Please design the support for the read board of a motor's optical encoder. It sets the board's height and centre, and keeps dust off the code disc.

Zero is the seat in the motor's rear bracket, at the bottom of a 67 mm bore. Three M3 screws at 27 mm radius, at 60°, 180° and 300°, go through board and support into the bracket. The board is 61 mm across and 1.6 thick, with an 8 mm hole in its middle and its underside at 9. It has two 2.1 mm locating holes at 27 mm radius, at 0° and 210°. The disc, 39 mm across, turns between 5.5 and 6.5, on a hub that is 14 mm at the seat and 30 mm from 3.5 up.

The parts get hot with the motor. The support must centre without play, though bores and plastics vary. Volume: 60,000 a year.

Centring without play in a bore that varies would ask too much of a plain moulded rim. The rim is therefore 66.5 mm, with six narrow ribs that reach 67.2 mm. They crush by about 0.1 mm a side as the base goes in. Less would be too little: a moulding this wide varies by about ±0.1 mm, and a bore turned to H8 may be 0.05 mm over, so with ribs of 67.08 mm a small base would sit up to 0.07 mm loose. At 67.2 mm they are always 0.05 to 0.3 mm larger than the bore.

It is moulded in PBT-GF30, which stays stiff and keeps its size when hot. The floor is 1.5 mm thick, with a 16 mm opening for the hub. A round wall rises to the board at 9 mm, 1.5 mm clear of the disc at its foot, so floor, wall and board enclose the disc, open only 1 mm round the hub and at the board's 8 mm hole.

Three posts of 6.4 mm carry the screws' clamping force straight through to the bracket. Two more posts end in 2 mm pegs with coned tips, which place the board in its 2.1 mm holes. The pegs sit at 0° and 210°, not opposite each other, so the board can't go on turned round. Upside down it would still drop onto them, but its screw holes then lie 30° off the posts.

The model, in build123d:

```python
"""Encoder base. It spaces the board from the bracket and keeps dust off the disc."""

import math
from build123d import *

ADD, CUT = Mode.ADD, Mode.SUBTRACT
DRAFT = 1.0
CLEAR = {2.5: 2.9, 3: 3.4, 4: 4.5, 6: 6.6}
BOARD_T = 1.6
ENCODER_SEAT = 103
ENCODER_BOARD_Z = 112
ENCODER_SCREW_R = 27
ENCODER_SCREWS = (60, 180, 300)
ENCODER_PILOT, ENCODER_PLAY, CRUSH, CRUSH_W = 67, 0.5, 0.2, 0.6  # six crush ribs centre the base in the bracket's bore, however both vary
PEGS = (0, 210)
PEG_D = 2
DISC_D = 39
DISC_BORE = 12


def rod(at, way, d, length, taper=0, mode=ADD):
    """A round pad or hole; with a taper it narrows from d along the way."""
    plane, end = Plane(origin=at, z_dir=way), d / 2 - length * math.tan(math.radians(taper))
    add(Solid.make_cone(d / 2, end, length, plane) if taper else Solid.make_cylinder(d / 2, length, plane), mode=mode)


def turned(points, mode=ADD):
    """A section of (radius, z) points revolved about Z."""
    with BuildSketch(Plane.XZ) as section:
        Polygon(*points, align=None)
    revolve(section.sketch, Axis.Z, mode=mode)


def swung(point, angle):
    c, s = math.cos(math.radians(angle)), math.sin(math.radians(angle))
    return point[0] * c - point[1] * s, point[0] * s + point[1] * c


def on_circle(r, angles):
    return [swung((r, 0), a) for a in angles]


UP = (0, 0, 1)

high, floor, shield, rim = ENCODER_BOARD_Z - ENCODER_SEAT, 1.5, DISC_D / 2 + 1.5, (ENCODER_PILOT + CRUSH) / 2
with BuildPart() as base:
    turned([(DISC_BORE / 2 + 2, 0), (rim - 0.3, 0), (rim, 0.3), (rim, floor), (shield + 1.5, floor), (shield + 1.35, high), (shield + 0.15, high), (shield, floor), (DISC_BORE / 2 + 2, floor)])
    with BuildSketch():
        Circle(rim + 1)
        Circle((ENCODER_PILOT - ENCODER_PLAY) / 2, mode=CUT)
        with PolarLocations(rim, 6, 30):
            Rectangle(4, CRUSH_W, mode=CUT)
    extrude(amount=floor, mode=CUT)
    for x, y in on_circle(ENCODER_SCREW_R, ENCODER_SCREWS):
        rod((x, y, floor), UP, 6.4, high - floor, DRAFT)
        rod((x, y, 0), UP, CLEAR[3] + 0.1, high, DRAFT, CUT)
    for x, y in on_circle(ENCODER_SCREW_R, PEGS):
        rod((x, y, floor), UP, 3.4, high - floor, DRAFT)
        rod((x, y, high), UP, PEG_D, BOARD_T)
        rod((x, y, high + BOARD_T), UP, PEG_D, 0.6, 30)

result = base.part
```
